- This small part ties the top of a heater's hinged side panel to its top panel, so that the side can't be pushed in or pulled out.
- Datum: height 0 is the underside of the top panel's tab; depth 0 is the inner face of the side's rear flange; widths are from the side's outer face (mm).
- The side's flange is 0.6 thick steel, 20 wide, and ends at height -22.6.
- The tab is 9.2 wide and 0.6 thick, centred at 11.5. It slides in horizontally from the rear and ends 4.7 inside depth 0.
- When the side is folded for shipping, there is room up to height 8.
- Load: 50 N sideways at the tab, from a hand on the panel.
- Indoors, visible when the heater is open; touched during set-up.
- 200,000 a year, two per heater.

The tab has to be caught sideways but enter freely from behind, so a closed slot in a flat strip is enough. I blank it from 1.5 mm DC01 steel, 16 × 52 mm, tumble off the burrs because people touch it, spot weld it inside the flange and powder coat it with the panel.

The slot is 10 × 2.5 mm. That leaves 0.4 mm at each end of the tab to hold the side closely, with 0.3 mm below and 1.6 mm above for an easy start. The strip ends at height 6, which keeps 3.8 mm of metal over the slot and stays inside the folding room.

Below, 23 mm overlaps the flange for the welds. The sideways load bends the strip across its width: 50 N × 22.6 mm over 64 mm³ is 18 MPa.

The model, in CadQuery:

```python
"""Tongue, drawn lying flat, in mm.

Y is the height, with 0 at the underside of the tab (705 above the floor).
X = 0 is the strip's middle, 11.5 from the side's outer face.
Z = 0 is the middle of its thickness, 0.75 inside the flange's inner face.
"""

import cadquery as cq

T_LEDGE = 1.5
PLAY = 0.3
TOP_FLANGE_Z = 705
TONGUE_W = 16
TONGUE_TOP = 711
TONGUE_SLOT = (10, 2.5)

slot = (
    cq.Workplane("XY")
    .box(*TONGUE_SLOT, 2 * T_LEDGE)
    .edges("|Z")
    .fillet(0.4)
    .translate((0, TONGUE_SLOT[1] / 2 - PLAY, 0))
)

tongue = (
    cq.Workplane("XY")
    .box(TONGUE_W, 52, T_LEDGE)
    .edges("|Z")
    .fillet(2)
    .translate((0, TONGUE_TOP - TOP_FLANGE_Z - 52 / 2, 0))
    .cut(slot)
)

result = tongue
```
